Toothed belts run along both flat sides of a welding robot's forearm, and each side needs a cover against spatter, dust and fingers. One design should serve left and right, 2,000 a year. Measure from the wrist axis backward and from the milled side face outward. The face is about 103 mm wide at the wrist and 93 mm at the rear, with round ends about centres 382 mm apart. Pulleys 35 mm across turn on the wrist axis and 300 mm behind it on one side, 150 mm on the other; their end screws reach 20 mm out. A motor plate 64 mm wide lies flat on the face. Ten M4 tapped holes stand in five pairs, from 25 to 365 mm back at 85 mm pitch, 86 mm apart at the front and 2 mm closer with each pair.

Spatter rules out a thin plastic shell, and the long tapered form with bosses isn't one for folded sheet. It is sand cast in A356. Nothing loads it, so it needs no heat treatment.

The shell is 26 mm high with a 3.5 mm wall. That leaves 22.5 mm inside, 2.5 mm or more over the pulleys' screws. Its outline follows the face, 92 mm wide at the rear and 102 mm at the wrist, and the sides lean 4 degrees to leave the sand. The outer edges are rounded with 11 mm.

Ten bosses run from the side walls inward and just clear the motor plate. They are counterbored 13 mm deep, so the M4 heads sit below the surface, out of the spatter.

The screw pattern and the shell are symmetrical about the long centreline, so one pattern serves both sides. Only the rim is faced and the holes drilled.

CAD program (FreeCAD, mm):

```python
"""Belt cover. The wrist axis crosses it at x = 770, and backward is -x. The forearm's side face is z = 0, and z runs outward."""

import math

import FreeCAD as App
import Part
from FreeCAD import Vector

FOREARM_L = 770
STOCK = 3  # on cast faces that are machined
CLEAR = {3: 3.4, 4: 4.5, 5: 5.5, 6: 6.6, 8: 9, 10: 11, 12: 13.5, 16: 18}  # ISO 273
WIDE_X, WIDE_R, EAR_R = 388, 50, 55
BELT_COVER_H, BELT_COVER_WALL = 26, 3.5


def band(circles, inset=0.0, z=0.0):
    """The wire that a band takes round two circles (x, y, radius), anticlockwise."""
    (a, r), (b, s) = [(Vector(x, y, z), radius - inset) for x, y, radius in circles]
    length = (b - a).Length
    along = (b - a) * (1 / length)
    across = Vector(along.y, -along.x, 0)
    cosine = (r - s) / length
    sine = math.sqrt(1 - cosine ** 2)
    right = along * cosine + across * sine
    left = along * cosine - across * sine
    edges = [
        Part.Arc(a + left * r, a - along * r, a + right * r),
        Part.LineSegment(a + right * r, b + right * s),
        Part.Arc(b + right * s, b + along * s, b + left * s),
        Part.LineSegment(b + left * s, a + left * r),
    ]
    return Part.Wire([edge.toShape() for edge in edges])


def prism(circles, z, height, draft):
    """A band raised from z; with draft it narrows toward the top."""
    inset = height * math.tan(math.radians(draft))
    return Part.makeLoft([band(circles, 0, z), band(circles, inset, z + height)], True, True)


COVER_SPOTS = tuple((405 + 85 * k, side * (39 + k)) for k in range(5) for side in (1, -1))
COVER_GRIP = 13


def belt_cover_shell(wall=0):
    shell = prism([(WIDE_X, 0, WIDE_R - 4 - wall), (FOREARM_L, 0, EAR_R - 4 - wall)], -2, BELT_COVER_H + 2 - wall, 4)
    top = [e for e in shell.Edges if e.CenterOfMass.z > BELT_COVER_H - wall - 0.01]
    return shell.makeFillet(11 - wall, top)


def belt_cover_room():
    hollow = belt_cover_shell(BELT_COVER_WALL)
    for x, y in COVER_SPOTS:  # bosses
        hollow = hollow.cut(prism([(x, y, 6), (x, 1.5 * y, 6)], -3, BELT_COVER_H + 3, -2))
    return hollow


piece = belt_cover_shell().cut(belt_cover_room())

# rim
piece = piece.cut(Part.makeBox(490, 110, STOCK + 1, Vector(581 - 490 / 2, -110 / 2, -STOCK - 1)))

# screws
for x, y in COVER_SPOTS:
    piece = piece.cut(Part.makeCylinder(CLEAR[4] / 2, BELT_COVER_H + 2, Vector(x, y, -1)))
    piece = piece.cut(Part.makeCylinder(8 / 2, BELT_COVER_H - COVER_GRIP + 1, Vector(x, y, COVER_GRIP)))

result = piece
Part.show(result)
```
